A plastic cap closes the rear of a robot's last joint housing, and the seam between them must keep out dust and splashes, also after the cap has been taken off and refitted. The housing's rim is a flat face that slants at 26° across a rounded barrel; from the barrel's axis it reaches 44.0 mm up the slope, 46.6 mm down it and 40.9 mm to each side, and is at least 4.5 mm wide. With its screws tight, the cap's edge, 2.5 mm thick and flush with the outside, stands 2 mm above the rim, and ribs on the cap slide down just inside it. We fit 1,000 a year.

A gap of 2 mm between a casting and a moulding varies by some tenths, and a soft seal takes that up with little force on the ABS. Closed-cell EPDM foam, 3 mm thick, is squeezed by a third.

The rim is flat in spite of its slant, so the seal is a plain ring, die cut from sheet. Its adhesive back holds it to the housing while the cap goes on and comes off.

The outer edge is the housing's outline drawn in by 0.9 mm, and the inner edge is that of the housing's inner wall drawn out by 0.5 mm. That leaves a ring 3.1 mm wide, measured square to the barrel's axis.

The ring's edges stand square to the slanted rim, so over the gap of 2 mm the foam leans 2 × sin 26° = 0.9 mm down the slope. With its outer edge only 0.3 mm inside the outline all round, it would stand 0.6 mm out past the cap at the low end, and the ribs on the upper side would rub its inner edge as the cap goes on. So the outer edge is drawn in by 0.9 mm, and the whole ring sits 0.6 mm further up the slope. It stays within the outline and clear of the ribs. The cap's edge presses on about 1.6 mm of it at the sides, and on only 1.4 mm at the high end.

To find that place, the fitter lays the ring's inner edge flush with the housing's inner wall at the low end, and centres the ring between the sides.

CAD program (build123d, mm):

```python
"""Keypad gasket."""

import math
from build123d import *

sin, cos, tan = (lambda a, f=f: f(math.radians(a)) for f in (math.sin, math.cos, math.tan))


class Barrel:
    """A housing's barrel, round (d) at its output. flat and corner: its half widths half way to the rim and at the rim. seam: height of the slanted face on its axis."""

    def __init__(self, d, rim, flat, corner, seam):
        self.d, self.rim, self.flat, self.corner, self.seam = d, rim, flat, corner, seam


WALL = 4.5
SLANT = 26  # of the seam under each cap
GASKET_THICK = 3
GASKET_INSET, GASKET_SHIFT = 0.9, 0.6  # of the outer edge from the housing's outline, and of the ring up the slope, since the foam leans down it
LAST = Barrel(d=81, rim=132, flat=(42, 37.5), corner=(43.5, 40.5), seam=92)  # the last joint, whose cap reaches further down than those of the other small joints


def polar(r, angle, z=0):
    return Vector(r * cos(angle), r * sin(angle), z)


def loop(points):
    return Wire([Edge.make_spline(points, periodic=True, parameters=list(range(len(points) + 1)))])


def barrel_radius(barrel, z, angle):
    t = z / barrel.rim
    flat, corner = (barrel.d / 2 * (1 - t) * (1 - 2 * t) + 4 * middle * t * (1 - t) + rim * t * (2 * t - 1) for middle, rim in (barrel.flat, barrel.corner))
    return flat + (corner - flat) * sin(2 * angle) ** 2


def slant_plane(j, lift=0):
    """The housing's rear face, or a plane that much above it."""
    return Plane((0, 0, j.seam), x_dir=(cos(SLANT), 0, sin(SLANT)), z_dir=(-sin(SLANT), 0, cos(SLANT))).offset(lift)


def seam_point(j, angle, inset=0):
    """Where the barrel meets the slanted face."""
    z = j.seam
    for _ in range(6):
        spot = polar(barrel_radius(j, z, angle) - inset, angle, z)
        z = j.seam + spot.X * tan(SLANT)
    return Vector(spot.X, spot.Y, z)


def seam_outline(j, inset):
    return Face(loop([slant_plane(j).to_local_coords(seam_point(j, a, inset)) for a in range(0, 360, 10)]))


def gasket_outlines(j):
    return [Pos(GASKET_SHIFT, 0, 0) * seam_outline(j, inset) for inset in (GASKET_INSET, WALL - 0.5)]


j = LAST

outer, inner = gasket_outlines(j)
with BuildPart() as gasket:
    extrude(outer, GASKET_THICK, dir=(0, 0, 1))
    extrude(inner, GASKET_THICK, dir=(0, 0, 1), mode=Mode.SUBTRACT)

result = gasket.part
```
